In a robot arm, this part turns the line of the arm by 90°, from the elbow joint's output into the forearm, and lets the cables through; 100 are needed a year. The joint's flange is a 108 mm disc, 10 mm thick, with holes for eight M5 screws and a 5 mm dowel on a 94 mm circle, behind a 120 mm housing whose outline should run on smoothly. The forearm is an aluminium tube, 87 mm round at its end, with a 74 mm socket, 41 mm deep, whose mouth is 75 mm from the joint's axis and whose centre line is 46 mm behind the disc's front face; it has to be set so that the wrist joint at its far end is parallel to this joint, and then never move. The worst load is 240 N m of bending, when the joint's brake slips.

A hollow bend that runs from 120 mm round to 87 mm round suits a sand casting with one core. A pattern is cheap enough for 100 a year, and only the fits are milled.

At the joint, a 108 mm recess 10 mm deep centres the flange. Behind it the metal stays solid to a depth of 26 mm, because the M5 threads and their drill points reach nearly 23. The last 10 mm before the spigot are solid too, nearly 15 mm thick round the cables' bore. Elsewhere the wall is 5 mm.

Toward the forearm stands a spigot, 73.85 mm across and 40 long. The 0.15 mm of play in the socket is room for epoxy. An 8 mm dowel sets the angle, and three M5 threads hold the parts while the epoxy cures and back it up afterwards. The 58 mm bore passes the cables and leaves a 7.9 mm wall, enough for those threads. Bending there is 240,000 / 24,500 = 10 MPa before the holes are taken off, so strength is ample.

CAD program (build123d, mm):

```python
"""Elbow."""

from math import cos, radians, sin
from typing import NamedTuple
from build123d import *

class JointSize(NamedTuple):
    """A joint module along +z, from the output face of its housing to the top of its cap. The limb leaves toward +x."""

    d: float
    wall: float
    length: float
    seam: tuple  # housing's slanted end below the cap's top: at the limb, opposite
    cap_rim: tuple  # the cap's rim, likewise
    bore: float  # outside of output bearing and circular spline
    bearing_z: float
    bearing_w: float
    race: float
    hub: float  # the inner ring's foot, between the flange's screws
    pilot: float
    cup_d: float
    cup_z: float
    cup_boss: float
    gear_end: float
    wave_w: float
    flange_t: float
    rib_t: float
    carrier_d: float
    stator_d: float
    stator_l: float
    rotor_d: float
    ball: tuple  # rotor bearing: bore, outside, width, outside of the inner ring
    tube: tuple  # outside, bore
    star_r: float
    clutch: tuple  # outside of the friction discs, the circlip's groove, the spring's force in N
    pin_d: float
    post_r: float
    port_t: float
    gear_screws: tuple  # thread, count, circle, length
    cup_screws: tuple
    ring_screws: tuple
    port_screws: tuple
    carrier_screw: tuple  # thread, length
    gear_dowel: tuple  # diameter, length
    port_dowel: tuple
    terminal: float  # the hole under the screw of a supply terminal
    lead: float  # outside of a motor's lead
    phases: tuple  # the motor's leads: distance from the axis, pitch

    @property
    def bearing_end(self): return self.bearing_z + self.bearing_w
    @property
    def seat(self): return self.gear_end + self.flange_t
    @property
    def rib_end(self): return self.seat + self.rib_t
    @property
    def front_ball(self): return self.gear_end + 2
    @property
    def stator_z(self): return self.front_ball + self.ball[2] + 2
    @property
    def rear_ball(self): return self.stator_z + self.stator_l + 1
    @property
    def shield_z(self): return self.rear_ball + 2
    @property
    def shield_top(self): return self.shield_z + SHIELD_T
    @property
    def pin_z(self): return self.shield_top + self.pin_d / 2 + 0.8
    @property
    def star_z(self): return self.pin_z - STAR_T / 2
    @property
    def neck_z(self): return self.star_z - DISC_T - 0.8
    @property
    def clip_z(self): return self.star_z + STAR_T + DISC_T
    @property
    def shaft_top(self): return self.board_z - READ_GAP
    @property
    def standoff(self): return self.pin_d / 2 + 9
    @property
    def board_z(self): return self.shield_top + self.standoff
    @property
    def board_top(self): return self.board_z + BOARD_T
    @property
    def tube_end(self): return self.board_top + READ_GAP + CODE_RING_T
    @property
    def port_d(self): return self.bore - 2
    @property
    def ring_bore(self): return self.cup_d + 2
    @property
    def spigot(self): return self.bore - 3
    @property
    def throat(self): return self.port_screws[2] - 3 * self.port_screws[0]
    @property
    def shaft_end(self): return self.ball[0] - 1
    @property
    def shaft_flat(self): return self.shaft_end / 2 - 0.8
    @property
    def shaft_mid(self): return self.ball[0] + 3
    @property
    def stock(self): return 2.5 if self.d > 100 else 2
    @property
    def lane(self): return (self.carrier_d + 1 + self.d - 2 * self.wall) / 4


MEDIUM = JointSize(d=120, wall=4, length=132, seam=(12, 72), cap_rim=(9, 62), bore=110, bearing_z=5, bearing_w=12, race=84, hub=83, pilot=28,
                   cup_d=64, cup_z=3, cup_boss=7, gear_end=40, wave_w=9, flange_t=5, rib_t=8, carrier_d=88, stator_d=76, stator_l=28, rotor_d=45,
                   ball=(25, 37, 7, 28.8), tube=(19, 16), star_r=26, clutch=(34, 22.9, 280), pin_d=6, post_r=50, port_t=10,
                   gear_screws=(4, 8, 100, 45), cup_screws=(6, 8, 44, 20), ring_screws=(4, 8, 75, 25), port_screws=(5, 8, 94, 20),
                   carrier_screw=(4, 35), gear_dowel=(4, 40), port_dowel=(5, 16), terminal=4.3, lead=2.4, phases=(29, 7))
SHIELD_T = 8
BOARD_T = 1.6
STAR_T = 2
DISC_T = 1
READ_GAP = 2.5
CODE_RING_T = 3.5
ELBOW_END = 75
ELBOW_SPIGOT = (74, 40)
ELBOW_BORE = 58
ARM_WALL = 4.5
ELBOW_ROWS = [(60, 0, 60, 0), (62, -1.2, 59.5, 15), (65, -2, 55.5, 35), (69, -2.5, 48.5, 60), (ELBOW_END, -2.5, 43.5, 90)]
PITCH = {2: 0.4, 2.5: 0.45, 3: 0.5, 4: 0.7, 5: 0.8, 6: 1.0, 8: 1.25, 10: 1.5, 12: 1.75}


def frame(origin, x, z):
    return Plane(origin, x_dir=x, z_dir=z).location


def circle(count, d, z=0, start=None):
    """Places on a pitch circle, half a step off +x unless start is given."""
    start = 180 / count if start is None else start
    return [Rot(0, 0, start + 360 * k / count) * Pos(d / 2, 0, z) for k in range(count)]


def each(outer, inner):
    return [a * b for a in outer for b in inner]


HERE = Location()


def rod(d, z0, z1, at=HERE):
    return Solid.make_cylinder(d / 2, abs(z1 - z0), Plane((0, 0, min(z0, z1)))).moved(at)


def polygon(points, plane=Plane.XY):
    """A face through the points; a third number breaks that corner with a 45 degree chamfer."""
    corners = []
    for before, here, after in zip(points[-1:] + points[:-1], points, points[1:] + points[:1]):
        p = Vector(here[:2])
        corners += [p + (Vector(q[:2]) - p).normalized() * here[2] for q in (before, after)] if len(here) > 2 else [p]
    if sum(a.X * b.Y - b.X * a.Y for a, b in zip(corners, corners[1:] + corners[:1])) < 0:
        corners.reverse()
    return plane * Face(Wire.make_polygon(corners))


def half_section(points):
    """The face to revolve about z, from (diameter, z) or (diameter, z, chamfer)."""
    return polygon([(p[0] / 2, *p[1:]) for p in points], Plane.XZ)


def holes(places, d, depth, bore=None, sink=None, ream=False, point=False):
    """Drilled holes down each place's -z; bore: a counterbore's diameter and depth; sink: a 90 degree countersink's diameter; ream: a fit."""
    mouth = [(bore[0], 0), (bore[0], -bore[1]), (d, -bore[1])] if bore else [(sink, 0), (d, (d - sink) / 2)] if sink else [(d, 0)]
    tool = Solid.revolve(half_section([(0, 0), *mouth, (d, -depth), (0, -depth - 0.3 * d * point)]), 360, Axis.Z)
    add([tool.moved(p) for p in places], mode=Mode.SUBTRACT)


def tapped(places, m, depth, blind=False):
    """Metric coarse threads down each place's -z; a blind one is drilled two pitches deeper."""
    core, floor = m - PITCH[m], -depth - 2 * PITCH[m]
    bottom = [(core, -depth), (core, floor), (0, floor)] if blind else [(0, -depth)]
    tool = Solid.revolve(half_section([(0, 0), (m, 0), (m, -depth), *bottom]), 360, Axis.Z)
    add([tool.moved(p) for p in places], mode=Mode.SUBTRACT)


def port_seat(j):
    """The recess that centres an output flange."""
    return Solid.revolve(half_section([(0, 0), (j.port_d + 1, 0), (j.port_d, -0.5), (j.port_d, -j.port_t), (0, -j.port_t)]), 360, Axis.Z)


def port_dowel(j, z):
    """Clocks an output flange in the link that it is screwed to."""
    return circle(*j.port_screws[1:3], z, start=0)[2]


def port_holes(j, at):
    (m, count, d, length), (dowel, dowel_l) = j.port_screws, j.port_dowel
    tapped(each([at], circle(count, d, -j.port_t)), m, length - j.port_t + 1.5 * PITCH[m], blind=True)
    holes([at * port_dowel(j, -j.port_t)], dowel, dowel_l / 2 + 1, ream=True, point=True)


SPIGOT_D = ELBOW_SPIGOT[0] - 0.15
ELBOW_DOWEL = (8, 12)


def round_spigot(angles, r):
    """Places half way along the elbow's spigot, with z outward."""
    return [Rot(0, 0, angle) * frame((r, 0, ELBOW_SPIGOT[1] / 2), (0, 0, 1), (1, 0, 0)) for angle in angles]


ELBOW_DOWEL_ANGLE, ELBOW_SCREW_ANGLES = [180], [90, 135, 225]
ELBOW_MOUTH = frame((ELBOW_END, 0, ELBOW_ROWS[-1][1] - ELBOW_ROWS[-1][2]), (0, 0, 1), (1, 0, 0))


def elbow_bend(wall=0):
    rounds = []
    for x, z, r, tilt in ELBOW_ROWS:
        across = Vector(cos(radians(tilt)), 0, sin(radians(tilt)))
        rounds.append(Wire([Edge.make_circle(r - wall, Plane(Vector(x, 0, z) - across * r, x_dir=across, z_dir=(across.Z, 0, -across.X)))]))
    return Solid.make_loft(rounds)


def elbow_room():
    ring = rod(2 * MEDIUM.d, -26, 1)  # takes the flange's threads
    collar = rod(2 * MEDIUM.d, -10, 5, ELBOW_MOUTH)
    return elbow_bend(ARM_WALL + 0.5).cut(ring, collar).fuse(rod(MEDIUM.throat, -30, 1), rod(ELBOW_BORE, -18, ELBOW_SPIGOT[1] + 1, ELBOW_MOUTH))


with BuildPart() as elbow:
    add(elbow_bend())
    spigot = half_section([(0, -1), (SPIGOT_D, -1), (SPIGOT_D, ELBOW_SPIGOT[1], 1), (0, ELBOW_SPIGOT[1])])
    add(Solid.revolve(spigot, 360, Axis.Z).moved(ELBOW_MOUTH))
    add(elbow_room(), mode=Mode.SUBTRACT)
    add(port_seat(MEDIUM), mode=Mode.SUBTRACT)
    port_holes(MEDIUM, HERE)
    wall = (SPIGOT_D - ELBOW_BORE) / 2
    holes(each([ELBOW_MOUTH], round_spigot(ELBOW_DOWEL_ANGLE, SPIGOT_D / 2)), ELBOW_DOWEL[0], wall + 1, ream=True)
    tapped(each([ELBOW_MOUTH], round_spigot(ELBOW_SCREW_ANGLES, SPIGOT_D / 2)), 5, wall + 0.5)

result = elbow.part
```
